The slot along the top of a linear axis must be closed against chips while a carriage passes through it. Heights are from the seat in the beam, widths from the centre plane, lengths from the beam's far end.

- Beam: 410 mm long; seat 32.1 mm wide and 0.6 deep, over a 20 mm slot. The slot's lips are 0.25 mm thick at the edge, then undercut by 0.6 mm a side.
- Carriage: rollers lift the cover 7.55 mm within 27 mm of length, carry it level and set it down again the same way, at up to 250 mm/s.
- Drive end: held flat in a pocket 10 mm deep.
- Far end: held in a sprung slider with a channel 13.6 mm wide, from 2 to 8 mm past the beam, by an M3 screw at 5 mm.
- Pull: 5 to 11 N.
- 0 to 80 °C; 1000 a year.

It has to seal, clip in and bend at every pass, so the material comes first. Lifting 7.55 mm within 27 mm means two arcs of about 26 mm radius. Ribs that reach 1 mm below a 0.6 mm web lie 1.3 mm from its middle and stretch by 1.3 / 26 = 5 %, more where a roller tightens the bend. A rigid plastic would tire, so I take TPE, a polyamide 12 elastomer of 63 Shore D.

The section is constant, so it is extruded. The web is 31.5 x 0.6 mm: flush with the beam, with 0.3 mm free on each side. Two ribs clip it down. Their barbs reach 10.3 mm from the centre, 0.3 mm under each lip, and their lower edges slope so that they snap in.

At the far end the last 6.5 mm are trimmed to 13 mm wide, ribs and all, to lie in the slider's channel. A 3.4 mm hole 3 mm from the end takes the screw. The strip is made straight; its arch in the carriage is elastic.

The part in build123d (millimetres):

```python
"""Cover strip. Drawn as it lies in the axis, lifted through the carriage; the underside of its web is z = 0.
x runs from the beam's drive end, so the beam's far end is x = 410."""

import math
from build123d import *

CARRIAGE_X = 197
CLEAR = {3: 3.4, 4: 4.5, 5: 5.5}  # clearance holes
PROFILE_L = 410
PROFILE_H = 40
SLOT_W = 20
LIP_LAND = 0.25
PRESS_X = 71
PRESS_Z = 44.5
PRESS_GAP = 0.2  # the press rollers push the barbs into the slot, but never pinch the seated strip on the lips
PRESS_D = 2 * (PRESS_Z - PROFILE_H - PRESS_GAP)
STRIP_W = 31.5
STRIP_T = 0.6
RIB_Y, RIB_H, RIB_PLAY, BARB, BARB_LEAD = 9.1, 1, 0.05, 0.3, 0.45  # two barbed ribs clip it into the slot
STRIP_RISE, STRIP_R = 7.55, 26  # its way through the carriage
STRIP_START = -9.8  # with the arch in place, 0.2 short of the pocket's floor; laid straight, the strip is 430.6 long
TAIL_X, TAIL_W = 1.5, 13  # the tail, from the beam's far end
SLIDER_X = 2
SLIDER_L = 6
STRIP_END = PROFILE_L + SLIDER_X + SLIDER_L
STRIP_ANGLE = math.acos(1 - STRIP_RISE / (2 * STRIP_R))
STRIP_FOOT = PRESS_X + math.sqrt(PRESS_GAP * (2 * (STRIP_R - STRIP_T) - PRESS_D - PRESS_GAP))  # it leaves its seat here, and rises against the press roller
HANGING = (Align.CENTER, Align.CENTER, Align.MAX)


def both_sides(half):
    return half + [(-y, z) for y, z in reversed(half)]


def bore(d, depth, lead_in=0):
    """A flat-bottomed hole under each of the current places."""
    Cylinder(d / 2, depth, align=HANGING, mode=Mode.SUBTRACT)
    if lead_in:
        Cone(d / 2, d / 2 + lead_in, lead_in, align=HANGING, mode=Mode.SUBTRACT)


def strip_section():
    stem, tip = SLOT_W / 2 - RIB_PLAY, SLOT_W / 2 + BARB
    rib = [(RIB_Y, 0), (RIB_Y, -RIB_H), (tip - BARB_LEAD, -RIB_H), (tip, stem - tip - LIP_LAND), (stem, -LIP_LAND), (stem, 0)]
    with BuildSketch() as section:
        Polygon(*both_sides(rib + [(STRIP_W / 2, 0), (STRIP_W / 2, STRIP_T)]), align=None)
    return section.sketch


def with_tail(band, end):
    """The band with its end at x = end trimmed and pierced for the tensioner."""
    with BuildPart() as strip:
        add(band)
        with Locations(*[(end, side * (TAIL_W + STRIP_W) / 2, 0) for side in (-1, 1)]):
            Box(2 * (SLIDER_X + SLIDER_L - TAIL_X), STRIP_W, 4 * RIB_H, mode=Mode.SUBTRACT)
        with Locations((end - SLIDER_L / 2, 0, STRIP_T)):
            bore(CLEAR[3], STRIP_T)
    return strip.part


turn, crest = math.degrees(STRIP_ANGLE), STRIP_FOOT - 2 * STRIP_R * math.sin(STRIP_ANGLE)
with BuildPart() as band:
    with BuildLine(Plane.XZ) as path:
        run = Line((STRIP_START, 0), (CARRIAGE_X - STRIP_FOOT, 0))
        run = JernArc(run @ 1, (1, 0), STRIP_R, turn)
        run = JernArc(run @ 1, run % 1, STRIP_R, -turn)
        run = Line(run @ 1, (CARRIAGE_X + crest, STRIP_RISE))
        run = JernArc(run @ 1, (1, 0), STRIP_R, -turn)
        run = JernArc(run @ 1, run % 1, STRIP_R, turn)
        Line(run @ 1, (STRIP_END, 0))
    sweep(Plane.YZ.offset(STRIP_START) * strip_section(), path=path.line)

result = with_tail(band.part, STRIP_END)
```
